Four screw jacks raise the deck of a transport robot. Each screw stands on one bearing, and this part passes the bearing's load to the chassis plate and centres the jack's column. Heights are from the plate's top.

- Plate: 6 mm steel with a 42.5 mm hole. Its seat is faced 82 mm across, 0.5 mm deep. Four M5 threads lie on a 69 mm circle.
- Bearing: 12 x 32 x 15.9 mm, inner ring 18.4 mm outside, from -8 to 7.9 mm.
- Column above: 50 mm bore, 79 mm flange on the same four screws, standing at 7 mm.
- Screw heads on the moving nut come down to 15 mm.
- Below, a pulley's 23 mm hub turns up to -10.5 mm; its 36 mm rim starts at -17.5 mm.
- Load: 1.9 kN downward, and the light deck's pull upward.
- Yearly need: 1,200.

Half of the bearing lies below the plate's top, which saves height, so the block is a flange with a cup through the hole. Turned 6061 suits it; the pilot, bearing seat and circlip groove come from one chucking, so column and screw share an axis.

The load goes down into a shoulder between the 32 mm seat and a 27 mm bore, 3 mm thick. 1.9 kN on 232 mm² presses with 8 MPa, and shears π x 32 x 3 = 302 mm² with 6 MPa. A circlip above the bearing takes the small upward pull. The seat is 31.988 mm, a light press.

The 42 mm spigot leaves 5 mm of wall round the bearing and ends at -11 mm. The pulley's hub turns freely in the 27 mm bore. On top, a 49.95 mm pilot enters the column and stops at 13 mm, 2 mm below the nut's screws. The 79 mm flange is 7.5 mm thick and shares the column's four screws.

The model, in FreeCAD:

```python
"""Bearing block. z = 0 is the main plate's top."""

import math
import FreeCAD as App
import Part
from FreeCAD import Vector

SPOT_DEEP = 0.5
SEAT_GRIP = 0.012
JACK_CIRCLIP = (33.7, 1.2, 5.4, 3.2, 2.5, 6.6)
FLANGE_D, FLANGE_T, FLANGE_PCD = 79, 7, 69
BLOCK_SPIGOT, BLOCK_BOTTOM, BLOCK_TOP = 42, -11, 13  # from the main plate's top
JACK_BEARING = (12, 32, 15.9, 18.4)  # 3201
JACK_BEARING_AT = -8
COLUMN_BORE = 50


def circle_of(count, diameter, start=0):
    return [(diameter / 2 * math.cos(a), diameter / 2 * math.sin(a)) for a in (math.radians(start + 360 * k / count) for k in range(count))]


def turned(*corners):
    """The half section of a turned piece: (diameter, z), or (diameter, z, chamfer)."""
    points, outline = [Vector(c[0] / 2, 0, c[1]) for c in corners], []
    for k, (point, corner) in enumerate(zip(points, corners)):
        neighbours = (points[k - 1], points[(k + 1) % len(points)])
        outline += [point + (n - point).normalize() * corner[2] for n in neighbours] if len(corner) > 2 else [point]
    return Part.Face(Part.makePolygon(outline + [outline[0]]))


CLEAR = {3: 3.4, 4: 4.5, 5: 5.5, 6: 6.6, 8: 9}
CIRCLIP_AT = JACK_BEARING_AT + JACK_BEARING[2]

seat, pilot = JACK_BEARING[1] - SEAT_GRIP, COLUMN_BORE - 0.05
half = turned((27, BLOCK_BOTTOM), (BLOCK_SPIGOT, BLOCK_BOTTOM, 1), (BLOCK_SPIGOT, -SPOT_DEEP), (FLANGE_D, -SPOT_DEEP, 0.5), (FLANGE_D, FLANGE_T, 0.5), (pilot, FLANGE_T), (pilot, BLOCK_TOP, 0.8), (seat, BLOCK_TOP, 0.8),
              (seat, CIRCLIP_AT + 1.3), (JACK_CIRCLIP[0], CIRCLIP_AT + 1.3), (JACK_CIRCLIP[0], CIRCLIP_AT), (seat, CIRCLIP_AT), (seat, JACK_BEARING_AT), (27, JACK_BEARING_AT))  # groove to DIN 472
block = half.revolve(Vector(0, 0, 0), Vector(0, 0, -1), 360)
holes = [Part.makeCylinder(CLEAR[5] / 2, BLOCK_TOP - BLOCK_BOTTOM, Vector(x, y, BLOCK_BOTTOM)) for x, y in circle_of(4, FLANGE_PCD)]
block = block.cut(holes)

result = block
Part.show(result)
```
